- Job: closes the opening across the nose of a small camera drone and lets two white lamps shine ahead.
- Datum: hull centre plane x = 0, nose toward −y, z up.
- Opening: z 27.9 to 36.9, round both corners of the nose and back to y = −65. It lies half in a lower and half in an upper shell, both 1.1 mm thick, which close on each other vertically.
- Nose outline in plan: corners (0, −76.3), (±20.3, −73.4) and (±28.4, −62.6), rounded at 110, 7 and 6.
- Inside the lower shell: floor at z 27.0, and two stops at x = ±7 with front faces at y = −72.1, up to z 28.4.
- To carry: lamp board 31 x 7 x 0.8, front face at y = −68, centre z 32.4, holes for 1.4 mm screws at x = ±13, diodes at x = ±5.
- Knocks from indoor flying; dry use.
- 200,000 a year.

The shells close over this piece from above and below, so they can hold it without screws. I mould it in ABS with a flange from z 27.0 to 37.5. That is taller than the opening, so the flange is trapped behind the shell walls and in front of the two stops.

The visible band is 8.8 mm high at its rear ends, which leaves 0.1 mm above and below; with the draft this grows to 0.2 mm at the nose. The band sits 0.2 mm behind the nose outline. Four grooves, about 0.8 mm high and 1.2 mm deep, run across it. They are blind, with 1.25 mm of wall behind them, so the band stays in one stiff piece. Only in front of the diodes do slots of about 5 x 0.8 mm go through the two middle grooves.

Two bosses with 1.1 mm pilot holes reach back to y = −68 and take the lamp board. Each corner also has a pocket with a domed eye. Grooves, slots and bosses all lie along y, so the tool opens toward the nose without slides.

The model, in FreeCAD:

```python
"""Nose grille."""

import math
import FreeCAD as App
import Part
from FreeCAD import Vector

DRAFT = 1.0
PIN_DRAFT = 0.75
SMALL = 1.4  # tapping screws
PILOT = {SMALL: 1.1}
NOSE = [(0, -76.3, 110), (20.3, -73.4, 7), (28.4, -62.6, 6), (28.3, -21, 2)]
CHIN_TOP = 27
GRILLE_Z0, GRILLE_Z1, GRILLE_END = 28, 36.8, -65
GRILLE_Z = (GRILLE_Z0 + GRILLE_Z1) / 2
SLATS, SLAT_PITCH, SLAT_X, NOSE_EYE_X = 4, 1.9, 18.7, 23.3
NOSE_LAMP_Y = -68
EYE_X = 13
LAMP_LEDS = (-5, 5)
FRONT = App.Placement(Vector(), App.Rotation(Vector(1, 0, 0), 90))  # sketches in (x, z); heights run toward the nose


def both(half):
    """The whole outline from its +x half."""
    return [*half, *[(-p[0], *p[1:]) for p in reversed(half) if p[0]]]


def oblong(x0, x1, y0, y1, r=0):
    return [(x0, y0, r), (x1, y0, r), (x1, y1, r), (x0, y1, r)]


def centred(x, y, w, h, r=0):
    return oblong(x - w / 2, x + w / 2, y - h / 2, y + h / 2, r)


def corners_of(points):
    """Each corner with its radius and the directions of the sides that meet there."""
    at = [Vector(p[0], p[1], 0) for p in points]
    return [(b, p[2] if len(p) > 2 else 0, (b - a).normalize(), (c - b).normalize())
            for p, a, b, c in zip(points, at[-1:] + at, at, at[1:] + at[:1])]


def inset(points, by):
    """The outline moved inward."""
    hand = math.copysign(1, sum(a[0] * b[1] - b[0] * a[1] for a, b in zip(points, points[1:] + points[:1])))
    moved = []
    for at, r, before, after in corners_of(points):
        p = at + Vector(0, 0, hand).cross(before + after) * (by / (1 + before.dot(after)))
        moved.append((p.x, p.y, r and max(r - by * math.copysign(1, hand * before.cross(after).z), 0.15)))
    return moved


def sketch(points, height=0):
    """A polygon with rounded corners."""
    runs = []
    for at, r, before, after in corners_of(points):
        if r:
            half = math.acos(min(before.dot(after), 1)) / 2
            reach = r * math.tan(half)
            middle = at + (after - before).normalize() * (r / math.cos(half) - r)
            runs.append((at - before * reach, middle, at + after * reach))
        else:
            runs.append((at,))
    edges = []
    for run, following in zip(runs, runs[1:] + runs[:1]):
        if len(run) == 3:
            edges.append(Part.Arc(*run).toShape())
        edges.append(Part.LineSegment(run[-1], following[0]).toShape())
    wire = Part.Wire(edges)
    wire.translate(Vector(0, 0, height))
    return wire


def slope(length, draft):
    return abs(length) * math.tan(math.radians(draft))


def drafted(points, z0, z1, draft=DRAFT):
    """An outline at z0 that narrows by its draft on the way to z1."""
    top = inset(points, slope(z1 - z0, draft))
    loft = Part.makeLoft([sketch(points, z0), sketch(top, z1)], True, True)
    return loft.transformed(FRONT.toMatrix())


def peg(x, y, d, z0, z1, draft=PIN_DRAFT):
    """A round of diameter d at z0 that narrows by its draft on the way to z1."""
    return Part.makeCone(d / 2, d / 2 - slope(z1 - z0, draft), z1 - z0, Vector(x, -z0, y), Vector(0, -1, 0))


def dome(x, y, d, z, rise):
    """Feature: ball caps that stand on the height z."""
    r = (d * d / 4 + rise * rise) / (2 * rise)
    angle = math.degrees(math.asin(1 - rise / r))
    return Part.makeSphere(r, Vector(x, -(z + rise - r), y), Vector(0, -1, 0), angle, 90, 360)


def nose_band(depth):
    """All that lies behind the nose's face by more than depth."""
    outline = inset(both([*NOSE[:3], (NOSE[3][0], -50)]), depth)
    return Part.Face(sketch(outline, 20)).extrude(Vector(0, 0, 25))


eyes, back = [(s * NOSE_EYE_X, GRILLE_Z) for s in (-1, 1)], -GRILLE_END + 0.2
rows = [GRILLE_Z + (k - (SLATS - 1) / 2) * SLAT_PITCH for k in range(SLATS)]

grille = drafted(oblong(-30, 30, GRILLE_Z0, GRILLE_Z1), back, 78, PIN_DRAFT).common(nose_band(0.2))
flange = drafted(oblong(-30, 30, CHIN_TOP + 0.02, GRILLE_Z1 + 0.7), back, 78, PIN_DRAFT).common(nose_band(1.55))  # trapped by the shells
grille = grille.fuse(flange).removeSplitter()

pockets = [*[centred(0, z, 2 * SLAT_X, 0.5) for z in rows],
           *[centred(x + math.copysign(0.1, x), z, 6.4, 6.1, 0.8) for x, z in eyes]]
grille = grille.cut([drafted(p, 64, 78, -PIN_DRAFT).cut(nose_band(1.4)) for p in pockets])

grille = grille.fuse([peg(x, z, 4, 64.5, 68.6, DRAFT) for x, z in eyes])
grille = grille.fuse([dome(x, z, 3.8, 68.6, 1.5) for x, z in eyes]).removeSplitter()

grille = grille.cut(nose_band(2.65))
grille = grille.cut(Part.makeBox(62, back - 60, 25, Vector(-31, -back, 20)))
grille = grille.cut([drafted(centred(x, z, 5, 0.7), 70, 77, -PIN_DRAFT) for x in LAMP_LEDS for z in rows[1:3]])  # ways for the light

bosses = [(s * EYE_X, GRILLE_Z) for s in (-1, 1)]
grille = grille.fuse([peg(x, z, 3.2, -NOSE_LAMP_Y, 72.6, -PIN_DRAFT) for x, z in bosses]).removeSplitter()
grille = grille.cut([peg(x, z, PILOT[SMALL], -NOSE_LAMP_Y, -NOSE_LAMP_Y + 3.8) for x, z in bosses])

result = grille.removeSplitter()
Part.show(result)
```
